- Visible front panel of a serving robot's round base. It hides two depth cameras but lets them see.
- Datum: the robot's vertical axis and the top of its base plate; x sideways, y forward, z up.
- Cameras: faces 90 x 25 mm, centred at x = ±69, y = 224, z = 40, looking 30 degrees outward and 35 degrees up. Three 9 mm lenses, 20 mm apart, along the middle.
- Below: a white skirt of radius 266, cut to suit this panel. Its edge lies in a plane at z = 74 on the axis, falling 3.7 degrees forward.
- Behind and beside: a grey cover. The joint runs in plan through (0, 249), (±140, 168), (±178, 172) and (±215, 208). Its floor lies 15 above the skirt's plane, and its rim leans inward by 24 degrees.
- Screws of 4.2 mm come up through the plate at (±134, 208).
- Wiped daily; knocks are taken by a bumper below.
- 6,000 a year.

The cameras look up and outward from inside a round base, so a plain band would cross their view. The panel has two scoops instead. The face of each stands square to its camera's view, and they meet at a rounded nose in the middle. Blends of 6 mm make the corners easy to wipe.

Each window is 82 x 19 mm, rounded at its ends: it clears the lenses and hides the edges of the 90 x 25 mm body. The wall is 3 mm and the camera stands 1 mm behind it.

This shape with its two directions of view suits moulding in ABS, then paint. It is drawn upward. The mould's halves meet in the sloping windows, so no slides are needed.

The upper rim and floor continue the grey cover across a 0.3 mm joint, and a 0.8 mm gap parts the panel from the skirt. Two cored bosses reach down to the plate and take the screws from below, out of sight.

The model, in build123d:

```python
"""Fascia. Here z = 0 is the floor, 71 below the top of the base plate, and the front is toward -y."""

import math
from functools import cache
from build123d import *

WALL = 3
SEAM = 0.3
CAMERA_TILT = 35
RIM_TILT = 3.7
RIM = Plane((0, 0, 145), (1, 0, 0), Vector(0, 0, 1).rotate(Axis.X, RIM_TILT))  # the skirt's upper edge
BAND_R = 266.3
BAND_LEAN = 24
BAND_GAP = 0.8
GAP_FLOOR = 15
FASCIA_SEAM = [(0, -249), (140, -168), (178, -172), (215, -208), (215, -300), (0, -300)]
EYE_YAW, EYE_REACH, EYE_SIDE, EYE_Z = 30, 232, -52, 113  # the low cameras' windows
EYE_WINDOW = (82, 19)
POCKET_FLOOR, POCKET_BROW, POCKET_BLEND, NOSE_AXIS_Y = 100, 222, 6, -244
POCKET_END = [(124, -212, POCKET_FLOOR), (146, -224, POCKET_FLOOR), (172, -190, 143)]
PLATE_Z = 65
PLATE_T = 6
PLATE_TOP = PLATE_Z + PLATE_T


def both(points):
    """Each point and its mirror image."""
    return [(side * p[0], *p[1:]) for p in points for side in (1, -1)[:1 + bool(p[0])]]


def polar(r, angle):
    """A point in plan, by its angle from the front."""
    return r * math.sin(math.radians(angle)), -r * math.cos(math.radians(angle))


def eye_plane(side):
    """The face of the fascia round a low camera's window; z is where the camera looks."""
    turn = Rot(0, 0, side * EYE_YAW)
    return Plane(turn * Pos(side * EYE_SIDE, -EYE_REACH, EYE_Z) * Rot(90 - CAMERA_TILT, 0, 0))


FASCIA_BOSSES = both([(134, -208)])
UP = Vector(0, 0, 1)
RIGHT = Vector(1, 0, 0)


def block(x0, x1, y0, y1, z0, z1):
    return Solid.make_box(x1 - x0, y1 - y0, z1 - z0, Plane((x0, y0, z0)))


def rod(at, way, d, length, draft=0.0, start=0.0):
    """A cylinder from start to length along way; with draft it widens as it goes."""
    plane = Plane(Vector(at) + Vector(way).normalized() * start, z_dir=way)
    if not draft:
        return Solid.make_cylinder(d / 2, length - start, plane)
    return Solid.make_cone(d / 2, d / 2 + (length - start) * math.tan(math.radians(draft)), length - start, plane)


def slab(z0, z1, plane=Plane.XY):
    return block(-420, 420, -420, 420, z0, z1).moved(plane.location)


def tan(angle):
    return math.tan(math.radians(angle))


def rounded(w, h, r, plane):
    face = Face.make_rect(w, h, plane)
    return face.fillet_2d(r, face.vertices())


def tapered(w, h, r, plane, length, draft=0.0):
    """A rounded rectangle that rises from plane, and widens by draft."""
    grow = abs(length) * tan(draft)
    return Solid.make_loft([rounded(w + 2 * g, h + 2 * g, max(r + g, 0.3), plane.offset(z)).outer_wire() for g, z in ((0, 0), (grow, length))], True)


def whole_outline(half, grow):
    """A polygon from its right half, with its sides moved out by grow."""
    points = [Vector(p) for p in (*half[:-1], *((-x, y) for x, y in half[-2:0:-1]))]
    ways = [(b - a).normalized() for a, b in zip(points, points[1:] + points[:1])]
    grow *= math.copysign(1, sum(a.cross(b).Z for a, b in zip(points, points[1:] + points[:1])))
    return Face(Wire.make_polygon([p + (a + b).cross(UP) / (1 + a.dot(b)) * grow for p, a, b in zip(points, ways[-1:] + ways, ways)]))


def boss(tip, way, length, screw=4.2):
    """A cored boss for a thread-forming screw, from its tip along way into the wall."""
    return rod(tip, way, 2 * screw, length, 0.6) - rod(tip, way, round(0.8 * screw, 1), length + 1, -0.5, -1)


def level(points, z):
    return [Vector(*p, z) for p in points]


def band_body(inset=0.0, low=BAND_GAP):
    r = BAND_R - inset / math.cos(math.radians(BAND_LEAN))
    return Solid.make_cone(r - low * tan(BAND_LEAN), r - 90 * tan(BAND_LEAN), 90 - low, RIM.offset(low))


@cache
def eye_pockets(inset=0.0):
    """The two scoops of the fascia, with blended corners; they meet round a conical nose."""
    a, b, c = map(Vector, POCKET_END)
    end = Plane(a, z_dir=(b - a).cross(c - a))
    brow = Plane((*polar(POCKET_BROW, EYE_YAW), 135), z_dir=(*polar(1, EYE_YAW), tan(5)))
    pocket = block(-40, 260, -330, -110, POCKET_FLOOR - inset, 165).split(eye_plane(1).offset(-inset)).split(end.offset(-inset)).split(brow.offset(-inset))
    inner = [e for e in pocket.edges() if -39 < e.center().X < 259 and -329 < e.center().Y and e.center().Z < 164]
    nose = Axis((0, NOSE_AXIS_Y, 0), UP)
    start = Plane(nose.position, z_dir=RIGHT.rotate(Axis.Z, EYE_YAW))
    pocket = pocket.fillet(POCKET_BLEND + inset, inner).split(start)
    section = min(pocket.faces(), key=lambda face: abs(start.to_local_coords(face.center()).Z))
    return pocket + Solid.revolve(section.rotate(nose, -2 * EYE_YAW), 2 * EYE_YAW, nose) + pocket.mirror(Plane.YZ)


def fascia_outline(grow=0.0):
    face = whole_outline(FASCIA_SEAM, grow)
    return Solid.extrude(face.fillet_2d(POCKET_BLEND - grow, [face.vertices().sort_by_distance((*FASCIA_SEAM[0], 0))[0]]), UP * 200)


def eye_window(side, grow=0.0):
    return tapered(EYE_WINDOW[0] + 2 * grow, EYE_WINDOW[1] + 2 * grow, EYE_WINDOW[1] / 2 - 0.5 + grow, eye_plane(side).offset(-WALL - 0.5), 8, 3)


with BuildPart() as fascia:
    add(band_body() & slab(0, GAP_FLOOR, RIM))
    add(eye_pockets(WALL) & rod((0, 0, 80), UP, 2 * (BAND_R - 0.5), 80) & slab(-80, BAND_GAP, RIM))
    room = (band_body(WALL, -5) & slab(-10, GAP_FLOOR - WALL, RIM)) - eye_pockets(WALL)
    add(room, mode=Mode.SUBTRACT)
    add([boss(p, UP, 45) - eye_pockets(WALL) for p in level(FASCIA_BOSSES, PLATE_TOP)])
    add([eye_pockets(), eye_window(1), eye_window(-1)], mode=Mode.SUBTRACT)
    add(fascia_outline(-SEAM / 2), mode=Mode.INTERSECT)

result = fascia.part
```
